- Seat for one end of the drive axle under the front carriage of a glazing robot.
- Datum: the axle's centre line and the carriage's middle plane.
- Above: an upright carriage cheek, 10 thick, its inner face 205 from the middle. Its lower edge runs from 65 behind the axle to 50 ahead and stands on the seat; its height can be cut to suit.
- Below: the axle's mounting pad, 110 long and 40 wide, centred 180 from the middle, top face 30 above the axle. Two M10 × 25 bolts come up through its 15 mm, 40 ahead and 40 behind the axle.
- Load: 9 kN upward with a pane held to one side. Braking adds 225 N m about the axle.
- Splashed from below.
- Needed: 300 a year.

The bolts lie 25 mm inside the cheek, so the seat is a short shelf bent by the axle's push. At the cheek that is 9 kN × 25 mm = 225 N m. A plate 112 long and 10 thick carries it at 120 MPa, comfortable for S355.

The same 10 mm takes the threads. The bolts have 10 mm left after the pad, which is one diameter, so no nuts are needed above, where a spanner would be hard to place. Braking pulls one of the two bolts with 225 N m ÷ 80 mm = 2.8 kN.

The blank is a plain rectangle, laser-cut, with 5 mm corners and two tapped holes. It reaches from 160 to 225 from the middle: over the whole pad, and 10 mm beyond the cheek's outside, so that the cheek can be welded along both faces.

The part in OpenSCAD (millimetres):

```openscad
// Axle seat. x forward from the axle, y from the carriage's middle plane, z up from the seat's underside, which lies 30 above the axle's centre line.

$fn = 96;

CHEEK_Y = 205;
CHEEK_T = 10;
SEAT_T = 10;
SEAT_BOLTS = [[-40, 180], [40, 180]];
eps = 0.01;

module panel(x0, y0, x1, y1, r = 0) {
    offset(r = r)
        offset(delta = -r)
            translate([x0, y0])
                square([x1 - x0, y1 - y0]);
}

// Through holes.
module holes(d, places, depth) {
    for (at = places)
        translate([at[0], at[1], -eps])
            cylinder(d = d, h = depth + 2 * eps);
}

difference() {
    linear_extrude(SEAT_T)
        panel(-56, 160, 56, CHEEK_Y + CHEEK_T + 10, 5);
    holes(10, SEAT_BOLTS, SEAT_T);
}
```
